We need the iron body of a spring-applied brake in a small motor. Its coil must pull a steel armature across 0.15 mm, against six springs of 28 N each. Depths count from the pole face, angles about the shaft.

The coil comes on a bobbin, 28.7 inside, 42.3 outside and 19.7 long, with 1.1 mm of potting over it. At its deep end a terminal block 5.7 wide reaches out to radius 24.4 at 119°. Two 0.8 mm leads start there. During assembly they must trail out at the end away from the armature, because beside the armature only 0.5 mm is free.

The springs are 3.5 across and 12 long with the brake closed; they stand at radius 24, from 45° every 60°. Three M2.5 screws enter 5.3 mm at radius 24, from 15° every 120°. Each passes through a spacer, 4.8 across, that stands on the pole face and sets the gap. The shaft inside is 16 mm, the housing bore 55, and 25.7 mm of depth is free. Volume: 60,000 a year.

The body is a ring magnet, 54.8 outside with a bore of 18 and 25 long. Its coil groove is 21 deep and would be slow to turn, so the body is pressed from soft iron powder with the groove in it, then sintered.

The base left under the groove is 4 mm. At the inner pole's edge that gives 2π x 14.2 x 4 = 357 mm² of iron, close to the pole's own 379 mm², so the base does not choke the flux.

A slot 6 mm wide at 119° opens the outer pole for the terminal block and the leads' slack. It runs on through the base as a groove 2.8 deep, where the leads lie while the brake slides into its housing.

Spring pockets of 3.7 are drilled 11.85 deep: the fitted length less the gap. The pole face is ground after sintering, since the air gap is measured from it.

The part in OpenSCAD (millimetres):

```openscad
// Brake magnet body. Z runs along the shaft to the rear, where the armature is; the pole face is at z = 84.25.

$fn = 192;
eps = 0.01;

LEAD_IN = 0.4;
LAND = 0.2;  // at the chamfers of pressed pieces
BRAKE_R = 24;  // of screws, spacers and springs
RIB_ANGLE = 45;  // of the first spring
SPACER_ANGLE = RIB_ANGLE - 30;
NAVE_Z = 95;  // the housing's face that the brake is screwed to
AIR_GAP = 0.15;  // set within 0.02 by grinding the spacers to suit
PLATE_T = 2.8;
ARMATURE_T = 3.8;
DISC_T = 4;
PLATE_Z = NAVE_Z - PLATE_T;
DISC_Z = PLATE_Z - DISC_T;
ARMATURE_Z = DISC_Z - ARMATURE_T;
POLE_Z = ARMATURE_Z - AIR_GAP;
YOKE_D = 54.8;
YOKE_BORE = 18;
YOKE_L = 25;
YOKE_Z = POLE_Z - YOKE_L;
GROOVE_R = [14.2, 21.3];
GROOVE_DEEP = 21;
GROOVE_Z = POLE_Z - GROOVE_DEEP;
SPACER_THREAD = [2.5, 6.2, 7.5];  // diameter, tapped depth, drilled depth
SPACERS = 3;
SPRINGS = 6;
SPRING_L = 12;
SPRING_POCKET = 3.7;
LEAD_ANGLE = 119;  // the slot in the outer pole, for the bobbin's terminals and the leads' slack
LEAD_SLOT = 6;
LEAD_FLOOR = 24.6;  // of the groove that carries the slot on through the base; the leads' ends lie in it while the brake slides into its housing
TAP_DRILL = 2.05;  // for M2.5

module circle_of(r, count, first) {
    for (k = [0 : count - 1])
        rotate(first + k * 360 / count)
            translate([r, 0, 0])
                children();
}

// A blind tapped hole, from z = 0 down.
module tapped_hole(d, tapped, drilled) {
    core = TAP_DRILL / 2;
    rotate_extrude()
        polygon([
            [0, eps],
            [d / 2, eps],
            [d / 2, -tapped],
            [core, -tapped],
            [core, -drilled],
            [0, -drilled - core * tan(20)]
        ]);
}

// The coil's groove, and the slot that opens it through the outer pole.
module coil_groove() {
    difference() {
        offset(r = -0.5) offset(delta = 0.5)
            union() {
                circle(GROOVE_R[1]);
                rotate(LEAD_ANGLE)
                    translate([0, -LEAD_SLOT / 2])
                        square([YOKE_D, LEAD_SLOT]);
            }
        circle(GROOVE_R[0]);
    }
}

// The leads' way out to the front, past the bobbin's terminal block.
module lead_groove() {
    rotate(LEAD_ANGLE)
        translate([LEAD_FLOOR, -LEAD_SLOT / 2])
            square([YOKE_D / 2, LEAD_SLOT]);
}

module magnet_body_pressing() {
    bore = YOKE_BORE / 2;
    rim = YOKE_D / 2;
    difference() {
        rotate_extrude()
            polygon([
                [bore + LAND + LEAD_IN, YOKE_Z],
                [rim, YOKE_Z],
                [rim, POLE_Z - LEAD_IN],
                [rim - LAND, POLE_Z - LEAD_IN],
                [rim - LAND - LEAD_IN, POLE_Z],
                [bore, POLE_Z],
                [bore, YOKE_Z + LEAD_IN],
                [bore + LAND, YOKE_Z + LEAD_IN]
            ]);
        translate([0, 0, GROOVE_Z])
            linear_extrude(GROOVE_DEEP + eps)
                coil_groove();
        translate([0, 0, YOKE_Z - eps])
            linear_extrude(GROOVE_Z - YOKE_Z + 2 * eps)
                lead_groove();
    }
}

difference() {
    magnet_body_pressing();
    translate([0, 0, POLE_Z])
        circle_of(BRAKE_R, SPACERS, SPACER_ANGLE)
            tapped_hole(SPACER_THREAD[0], SPACER_THREAD[1], SPACER_THREAD[2]);
    translate([0, 0, POLE_Z - (SPRING_L - AIR_GAP)])
        circle_of(BRAKE_R, SPRINGS, RIB_ANGLE)
            cylinder(d = SPRING_POCKET, h = SPRING_L - AIR_GAP + eps);
}
```
